This part carries the linkage that holds and drops a drone's canister. Datum: x from the pawl's mid-plane, y from the canister's axis, z from the underside of the beam above.

- Beam: reaches y = 168; 5.5 mm holes at x = -2, y = 144 and 160.
- Pawl, link and crank: together 10 mm thick. Pawl pin, 6 mm, at (148, -23). Crank axis at (187.6, -23.8), in a bush 14 mm outside, from x = -20.2 to -5.2.
- Crank stops: 4 mm dowels at (166.3, -25.6) and (207.6, -30.9).
- Servo on the crank's axis: ears seat at x = -29.5, M4 holes 49.5 x 10 mm apart, centred on y = 197.7.
- M5 x 0.5 switch at (164, -36). A 4 mm safety screw at (172.6, -38.5), parked at (219, -48).
- The pawl's 50 mm wide shoe swings down through the lower inner corner.
- A cover closes the +x side.
- Load: 900 N down at y = 112; 2.4 kN on the pawl pin.
- 120 a year, outdoors.

All pivots and stops must keep their places to each other, so I mill the body from one piece of 7075. It is a 12 mm rail under the beam with a 6 mm wall hanging from it. The side toward the cover stays open, and the linkage goes in from there. The space is 10.4 mm wide, 0.2 mm of play on each side.

The load hangs inboard of the screws and tips the body about the beam's edge at y = 168. Its moment is 900 x 0.056 = 50 N m, which puts about 1.9 kN in the inner M5 screw. The rail is tapped right through for both.

Two pads reach out to x = -29.5 for the servo's ears. A boss joined to the nearer pad gives the crank's bush its full 15 mm. The dowel holes are 3.98 mm for a press fit. The lower inner corner is cut away for the shoe. A hard anodised surface resists wear.

The model, in CadQuery:

```python
"""Latch body. x and y are as in the brief; the beam's underside, the brief's z = 0, lies at z = -267 here."""

import math
import cadquery as cq

PITCH = {2.5: 0.45, 3: 0.5, 4: 0.7, 5: 0.8, 6: 1}
CORE = {2.5: 2.05, 3: 2.5, 4: 3.3, 5: 4.2, 6: 5}
RUN_OUT = 3  # pitches of drilled hole under a blind thread
RING_Z = -255
RING_T = 3
BEAM_T = 9
PAWL_AT = (148, -290)
PAWL_T = 10
PAWL_ARM = 26
PAWL_PIN = 6
SHOE, SHOE_ROOM = (50, 14), (150, -310)  # the pawl's broad tip, and the corner that the cheeks give up for its swing
LINK_L = 34
CRANK_L = 20
LINK_R = 5
PAWL_LEAN, TOGGLE_SLOPE, OVER_CENTRE, CRANK_TRAVEL = 20, 26, 2, 117
JOURNAL_L = 15
LATCH_PLAY = 0.2
LATCH_WALL = 6
LATCH_RAIL = 12
LATCH_Y = (137, 229)
LATCH_BOTTOM = -324
JOURNAL_D = 12
STOP_PIN = 4
PIN_FIT = 0.02
LINING = 1  # wall of the PTFE-lined bushes
LATCH_SCREW_Y, LATCH_COVER_SCREW_Y, LATCH_THREAD = (144, 160), (152, 186, 219), 9
SENSOR_AT, SAFETY_D, SAFETY_PLAY, SAFETY_PARK = (164, -303), 4, 0.2, (219, -315)
SERVO, SERVO_EARS, SERVO_HOLES, SERVO_AXIS = (40.4, 20, 10, 26.7), (54.5, 2.5), (49.5, 10), 10.1  # standard servo
SERVO_COLLAR = (13, 1.6)


def polar(r, angle):
    return r * math.cos(math.radians(angle)), r * math.sin(math.radians(angle))


def on_line(start, angle, along, above):
    """A point along and above a line that leaves start at an angle."""
    (ax, ay), (bx, by) = polar(along, angle), polar(above, angle + 90)
    return start[0] + ax + bx, start[1] + ay + by


LATCH_X = -2
LATCH_HOLES = [(LATCH_X, y) for y in LATCH_SCREW_Y]
KNEE = polar(PAWL_ARM, -90 - PAWL_LEAN)
KNEE_PIN = (PAWL_AT[0] + KNEE[0], PAWL_AT[1] + KNEE[1])
KNEE_RISE = CRANK_L * math.sin(math.radians(OVER_CENTRE))
KNEE_RUN = math.sqrt(LINK_L**2 - KNEE_RISE**2)


def on_toggle(along, above):
    return on_line(KNEE_PIN, TOGGLE_SLOPE, along, above)


CRANK_AT = on_toggle(KNEE_RUN + CRANK_L * math.cos(math.radians(OVER_CENTRE)), 0)
STOP_AT = on_toggle(KNEE_RUN, KNEE_RISE + LINK_R + STOP_PIN / 2)
OPEN_STOP_AT = on_line(CRANK_AT, TOGGLE_SLOPE - OVER_CENTRE + CRANK_TRAVEL, -CRANK_L, -LINK_R - STOP_PIN / 2)
SAFETY_AT = on_toggle(KNEE_RUN, KNEE_RISE - LINK_R - SAFETY_D / 2 - 0.3)  # on the ground the safety screw stands here, under the knee
LATCH_TOP = RING_Z - RING_T - BEAM_T
LATCH_GAP = PAWL_T / 2 + LATCH_PLAY
JOURNAL_END = -LATCH_GAP - JOURNAL_L
SERVO_X = JOURNAL_END - LATCH_PLAY - SERVO_COLLAR[1] - SERVO[2]  # underside of the servo's ears
SERVO_SCREWS = [
    (CRANK_AT[0] - SERVO_AXIS + SERVO[0] / 2 + sy * SERVO_HOLES[0] / 2, CRANK_AT[1] + sz * SERVO_HOLES[1] / 2)
    for sy in (1, -1)
    for sz in (1, -1)
]


def side(x):
    """The plane across the latch at x, with y and z as its axes."""
    return cq.Workplane("YZ", origin=(x, 0, 0))


def bore(points, x, d, depth):
    """Holes into a face of the latch that looks along x, for its sign."""
    return side(x).pushPoints(points).circle(d / 2).extrude(-math.copysign(depth, x))


def tapped(points, x, d, depth):
    return bore(points, x, d, depth).union(bore(points, x, CORE[d], depth + RUN_OUT * PITCH[d]))


def latch_block(x, thickness):
    block = (
        side(x)
        .center(sum(LATCH_Y) / 2, (LATCH_TOP + LATCH_BOTTOM) / 2)
        .rect(LATCH_Y[1] - LATCH_Y[0], LATCH_TOP - LATCH_BOTTOM)
        .extrude(thickness)
        .edges("|X")
        .fillet(2)
    )
    shoe_room = (
        side(x)
        .center(SHOE_ROOM[0] - SHOE[0] / 2, SHOE_ROOM[1] - SHOE[0] / 2)
        .rect(SHOE[0], SHOE[0])
        .extrude(thickness)
        .edges("|X")
        .fillet(6.2)
    )
    return block.cut(shoe_room)


LATCH_COVER_SCREWS = [(y, LATCH_TOP - LATCH_RAIL / 2) for y in LATCH_COVER_SCREW_Y]
LATCH_BACK = -LATCH_GAP - LATCH_WALL
SERVO_PAD, SERVO_PAD_W = SERVO_X + SERVO_EARS[1], 8

room = (
    cq.Workplane("XY", origin=(-LATCH_GAP, LATCH_Y[0], LATCH_TOP - LATCH_RAIL))
    .rect(2 * LATCH_GAP, LATCH_Y[1], centered=False)
    .extrude(LATCH_BOTTOM)
)
pads = (
    side(SERVO_PAD)
    .pushPoints([(y, CRANK_AT[1]) for y, _ in SERVO_SCREWS[::2]])
    .slot2D(SERVO_HOLES[1] + SERVO_PAD_W, SERVO_PAD_W, 90)
    .extrude(LATCH_BACK - SERVO_PAD)
)

# a boss for the journal's bush, out from the near pad
boss_start = SERVO_SCREWS[2][0] - SERVO_PAD_W / 2
boss_l = CRANK_AT[0] - SERVO_SCREWS[2][0] + (SERVO_PAD_W + SERVO[1]) / 2
boss = (
    side(JOURNAL_END)
    .center(boss_start + boss_l / 2, CRANK_AT[1])
    .rect(boss_l, SERVO_HOLES[1] + SERVO_PAD_W + 2)
    .extrude(LATCH_BACK - JOURNAL_END)
    .edges("|X")
    .fillet(SERVO_PAD_W / 2)
)

body = latch_block(LATCH_BACK, LATCH_WALL + 2 * LATCH_GAP).cut(room).union(pads).union(boss)
body = body.cut(bore([CRANK_AT], JOURNAL_END, JOURNAL_D + 2 * LINING, JOURNAL_L))
for places, d in (
    ([PAWL_AT], PAWL_PIN),
    ([STOP_AT, OPEN_STOP_AT], STOP_PIN - PIN_FIT),
    ([SAFETY_AT, SAFETY_PARK], SAFETY_D + SAFETY_PLAY),
    ([SENSOR_AT], 5),
):
    body = body.cut(bore(places, LATCH_BACK, d, LATCH_WALL))
body = body.cut(tapped(SERVO_SCREWS, SERVO_PAD, 4, LATCH_THREAD))
body = body.cut(tapped(LATCH_COVER_SCREWS, LATCH_GAP, 4, LATCH_THREAD))
body = body.cut(
    cq.Workplane("XY", origin=(0, 0, LATCH_TOP)).pushPoints(LATCH_HOLES).circle(5 / 2).extrude(-LATCH_RAIL)
)

result = body
```
